This plunger pushes separation polymer at 55 bar, or 86 bar if its motor stalls, through two O-rings of 5 mm bore and 2 mm cord. From the pump block's top face, the seals and their spacer lie 7 to 17.8 mm down, and the 5.6 mm chamber ends 41 mm down; above, a crosshead with a socket 5.1 mm wide and 18 mm deep moves its lower face between 42 and 27 mm. A side set screw holds the plunger in the socket, polymer and water wet it, and 400 are made a year.

The surface slides through rubber seals for its whole life and must not scratch or corrode. Zirconia, pressed, fired and then ground all over, meets that in a plain 5 mm rod.

The length has two bounds. At the top of the stroke the full diameter must still fill both seals: 18 + 42 + 17.8 mm, plus a 1.5 mm lead-in, is 79.3 mm. At the bottom it must stay off the chamber floor: 18 + 27 + 41 = 86 mm. I choose 83 mm, which leaves 3.7 and 3 mm.

The tip tapers from 5 to 4 mm so that it enters the O-rings without cutting them. The other end bears on the socket's floor, so the set screw carries no pumping thrust. At 86 bar that thrust is 169 N; a free 65 mm length would buckle only near 3,600 N.

CAD program (CadQuery, mm):

```python
"""Piston. The origin is the middle of its tapered lower tip, not the pump block's top face; z points up to the crosshead."""

import cadquery as cq

PISTON = 5
PISTON_LENGTH = 83

result = (
    cq.Workplane("XZ")
    .polyline(
        [
            (0, 0),
            ((PISTON - 1) / 2, 0),
            (PISTON / 2, 1.5),
            (PISTON / 2, PISTON_LENGTH),
            (0, PISTON_LENGTH),
        ]
    )
    .close()
    .revolve(360, (0, 0, 0), (0, 1, 0))
)
```
